- One of two posts that carry a drone's tilting rotor head.
- Datum: outer face of the shell's pad, z = 0, at the post's middle; y points away from the rotor axis.
- The pad is 2 mm thick, with 4.2 mm holes at x = ±6.3 mm. A 0.8 mm bracket lies under it. Screws can only be reached from inside the shell.
- The pivot runs along y at z = 32 mm. It is a shoulder screw, 3 mm in diameter and 4 mm long, with an M2 x 3.5 thread, entering from the +y side.
- The head's cheek lies from y = 2.7 to 5.0 mm. The head swings 45° each way, with a recess of 3.1 mm radius about the pivot.
- A standing tube has its surface at y = −10.5 mm.
- Hard landing: 3.4 N at the pivot, 45° to the post in the xz plane.
- Indoors; 800 a year.

The pivot must stay square and at its height, and all fastening has to come from inside. Two 4 mm spigots locate the post in the pad's holes. Their 1.6 mm pilots take 2 mm tapping screws, so no screw heads stand on the foot.

The upright is 5.6 x 5 mm. The landing load bends it with 3.4 × sin 45° × 29 mm = 70 N mm at the top of the foot, which gives 2.7 MPa, low for PA12. The foot is 19.5 mm long and 3 mm high, to spread that moment over both screws. The top is rounded to 2.8 mm radius and clears the head's recess by 0.3 mm.

The pivot screw's shoulder sits 1.3 mm deep in a bored seat, so the thread does not have to locate it. This leaves 2.7 mm of shoulder outside for the gap and the cheek. The post is powder printed on its side. Seat and M2 thread are then finished in a jig, because a printed hole is too rough to hold a pivot.

The part in FreeCAD (millimetres):

```python
"""Post."""

import FreeCAD as App
import Part
from FreeCAD import Vector

PILOT = 1.6
POST_T = 5
POST_W = 5.6
FOOT_L, FOOT_H, FOOT_HOLE_X = 19.5, 3, 6.3
SPIGOT_D = 4
SPIGOT_L = 1.8
PIVOT_Z = 32
PIVOT_D = 3
PIVOT_SEAT = 1.3

y = -POST_T / 2
outline = Part.makePolygon([
    Vector(-POST_W / 2, y, PIVOT_Z),
    Vector(-POST_W / 2, y, FOOT_H),
    Vector(-FOOT_L / 2, y, FOOT_H),
    Vector(-FOOT_L / 2, y, 0),
    Vector(FOOT_L / 2, y, 0),
    Vector(FOOT_L / 2, y, FOOT_H),
    Vector(POST_W / 2, y, FOOT_H),
    Vector(POST_W / 2, y, PIVOT_Z),
])
# round, since the yoke swings about this end
end = Part.Arc(
    Vector(POST_W / 2, y, PIVOT_Z),
    Vector(0, y, PIVOT_Z + POST_W / 2),
    Vector(-POST_W / 2, y, PIVOT_Z),
).toShape()
post = Part.Face(Part.Wire(outline.Edges + [end])).extrude(Vector(0, POST_T, 0))

spigots = [
    Part.makeCylinder(SPIGOT_D / 2, SPIGOT_L, Vector(x, 0, -SPIGOT_L))
    for x in (-FOOT_HOLE_X, FOOT_HOLE_X)
]
post = post.multiFuse(spigots).removeSplitter()
post = post.makeChamfer(0.3, [e for e in post.Edges if abs(e.CenterOfMass.z + SPIGOT_L) < 1e-3])

for x in (-FOOT_HOLE_X, FOOT_HOLE_X):
    post = post.cut(Part.makeCylinder(PILOT / 2, 2 * FOOT_H, Vector(x, 0, -FOOT_H)))

# seat of the pivot screw's shoulder; the hole is printed at the core size of M2, and tapped
pivot = Vector(0, POST_T / 2, PIVOT_Z)
post = post.cut(Part.makeCylinder(PIVOT_D / 2, PIVOT_SEAT, pivot, Vector(0, -1, 0)))
post = post.cut(Part.makeCylinder(PILOT / 2, POST_T, pivot, Vector(0, -1, 0)))

result = post
Part.show(result)
```
